Four upright beams cross in a square to carry a small indoor quadcopter's motors; design one of the two that go on last, pressed together by hand. From its middle and the floor, the motor axes stand at x = ±30 mm, with 7 mm cans from z = 16 to 32.5 on a 1 mm boss. On each axis a 2.5 mm beam crosses it, solid from z = 9.5 to 15 and slotted below, the slot eased on its inner side so that this rail can enter leaning 14 degrees outward. It also takes a 2.5 mm deck at z = 20.5 with a 6.8 mm tenon at x = 0; 15 mm foot discs at z = 1.5 to 4, notched 2.6 mm wide from radius 4.5 outward; collars at z = 29.5 to 32 with cross slots 12.96 × 2.6 mm; and 2.5 mm guards at z = 35, notched from radius 24.5 to 27 and solid to 30.5. Propellers sweep radius 22.5 above z = 34. A wall hit puts 10.6 N inward on a guard's seat. Yearly need: 40,000.

Everything here joins flat sheet to flat sheet, so I cut the rail from 2.5 mm MDF by laser and stand it on edge, 8.5 mm deep at mid-span. The mortise and the vents beside it lie at mid-depth, where bending stresses the wood least.

Each lap opens upward from z = 9.5 and is 2.4 mm wide, so it grips the crossing sheet by 0.1 mm. The rail is pushed up into the crossing beams leaning outward, then swung upright on to the deck's tenon. Above each lap the pocket is 6.96 mm wide for the 7 mm can. Its two fingers are about 3 mm thick and taper by 1 degree, so the collar wedges them on to the steel. They end at z = 32, flush with the collar.

The toes run from 4.5 to 7.4 mm off the axis and fill the foot disc's notches. At each end a hook holds the guard in a jaw 2.46 mm high. The arm that carries the hook is 4.2 mm deep at its weakest: 10.6 N at a 7.8 mm lever gives 83 N·mm, 11 MPa, well under the 30 MPa or so of thin MDF.

CAD program (CadQuery, mm):

```python
"""End rail, drawn lying flat: heights from the floor run along y, the sheet's thickness along z. Its laps open upward and grip the side rails, which cross it."""

import math
import cadquery as cq

SHEET = 2.5                     # MDF, every wooden piece; set to each batch's measured thickness
GRIP = 0.1                      # open slots grip across the sheet's thickness, where MDF gives
EDGE_GRIP = 0.06                # closed slots grip the cut edges of a chamfered tab
LIGHT_GRIP = 0.04               # on slender fingers and on steel
PLAY, MOUTH = 0.1, 0.4          # of a sliding fit; chamfer on slots' mouths and tabs' ends
SLOT, EASED = SHEET - GRIP, SHEET + PLAY
PITCH = 60                      # motor to motor
HALF = PITCH / 2
PAD_T, FOOT_D, TOE_IN = 1.5, 15, 4.5
LEG_Z = PAD_T + SHEET
RAIL_LOW, RAIL_TOP = 17.5, 26
LEG_IN, LEG_OUT = 10.5, 9.5     # from the motor axis, where the leg meets the rail
POCKET_Z, FINGER_OUT = 15, 6.5
FINGER_TAPER = 1                # degrees; the collar is pushed down it until the fingers clamp the can
LAP_Z = (LEG_Z + POCKET_Z) / 2
FIN_X, FIN_LOW, FIN_TOP = 52, 16.5, 26.5
ARM_ROOT, ARM_LOW, ARM_TOP = 39.5, 30.5, 32
HOOK_IN, HOOK_SEAT, HOOK_OUT, HOOK_TOP = 24.5, 27, 30.5, 40.5      # radii from the motor axis, and height
VENT_X, VENT_SIZE = 15.25, (12.5, 2.8)
WINDOW = [(40, 19), (49.5, 19), (49.5, 24.3)]
GUARD_Z = 35
COLLAR_Z = 29.5
FINGER_TOP = COLLAR_Z + SHEET
DECK_Z = 20.5
TENON = 6.8
CAN_D = 7
SIDES = (-1, 1)


def outline(corners):
    """A closed wire through corners (x, y) or (x, y, radius)."""
    points = [cq.Vector(*c[:2]) for c in corners]
    radii = [c[2] if len(c) > 2 else 0 for c in corners]
    start = (points[-1] + points[0]) * 0.5
    path = cq.Workplane("XY").moveTo(start.x, start.y)
    for i, (point, radius) in enumerate(zip(points, radii)):
        arriving = (point - points[i - 1]).normalized()
        leaving = (points[(i + 1) % len(points)] - point).normalized()
        setback = radius * math.tan(arriving.getAngle(leaving) / 2)
        begin, end = point - arriving * setback, point + leaving * setback
        path = path.lineTo(begin.x, begin.y)
        if radius:
            path = path.tangentArcPoint((end.x, end.y), relative=False)
    return path.close()


def both_halves(corners):
    """The corners of the right half, and their mirror image."""
    return [*corners, *((-x, *rest) for x, *rest in reversed(corners))]


lap = both_halves([(SLOT / 2, LAP_Z), (SLOT / 2, POCKET_Z - MOUTH), (SLOT / 2 + MOUTH, POCKET_Z)])

toe, pocket = FOOT_D / 2 - PLAY, (CAN_D - LIGHT_GRIP) / 2
root, tip = (FINGER_OUT + (COLLAR_Z - z) * math.tan(math.radians(FINGER_TAPER)) for z in (RAIL_TOP, FINGER_TOP))
jaw_low, jaw_high = GUARD_Z + LIGHT_GRIP / 2, GUARD_Z + SHEET - LIGHT_GRIP / 2


def finger(side):
    return [(HALF + side * root, RAIL_TOP, 0.6), (HALF + side * tip, FINGER_TOP, 0.8), (HALF + side * (pocket + MOUTH), FINGER_TOP),
            (HALF + side * pocket, FINGER_TOP - 2 * MOUTH), (HALF + side * pocket, POCKET_Z)]


def toe_of(side):
    return [(HALF + side * toe, LEG_Z), (HALF + side * toe, PAD_T), (HALF + side * (TOE_IN + MOUTH), PAD_T), (HALF + side * TOE_IN, PAD_T + MOUTH), (HALF + side * TOE_IN, LEG_Z)]


leg = [(HALF - LEG_IN, RAIL_LOW, 3), *toe_of(-1), *toe_of(1)[::-1], (HALF + LEG_OUT, FIN_LOW, 3)]
arm = [(FIN_X, FIN_LOW, 1.5), (FIN_X, FIN_TOP, 2), (HALF + HOOK_OUT, ARM_LOW, 2), (HALF + HOOK_OUT, jaw_low, MOUTH), (HALF + HOOK_SEAT, jaw_low),
       (HALF + HOOK_SEAT, jaw_high), (HALF + HOOK_OUT, jaw_high, MOUTH), (HALF + HOOK_OUT, HOOK_TOP, 1.8), (HALF + HOOK_IN, HOOK_TOP, 1.3),
       (HALF + HOOK_IN, ARM_TOP, 1), (ARM_ROOT, RAIL_TOP, 1)]

part = outline(both_halves(leg + arm + finger(1) + finger(-1)[::-1])).extrude(SHEET)
slot_y = DECK_Z + SHEET / 2
part = part.cut(cq.Workplane("XY").center(0, slot_y).rect(TENON - EDGE_GRIP, EASED).extrude(SHEET))
for side in SIDES:
    window = outline([(side * x, z, 0.8) for x, z in WINDOW]).extrude(SHEET)
    lap_slot = outline([(side * (HALF + x), z) for x, z in lap]).extrude(SHEET)
    vent = cq.Workplane("XY").center(side * VENT_X, slot_y).rect(*VENT_SIZE).extrude(SHEET).edges("|Z").fillet(1)
    part = part.cut(window).cut(lap_slot).cut(vent)

result = part
```
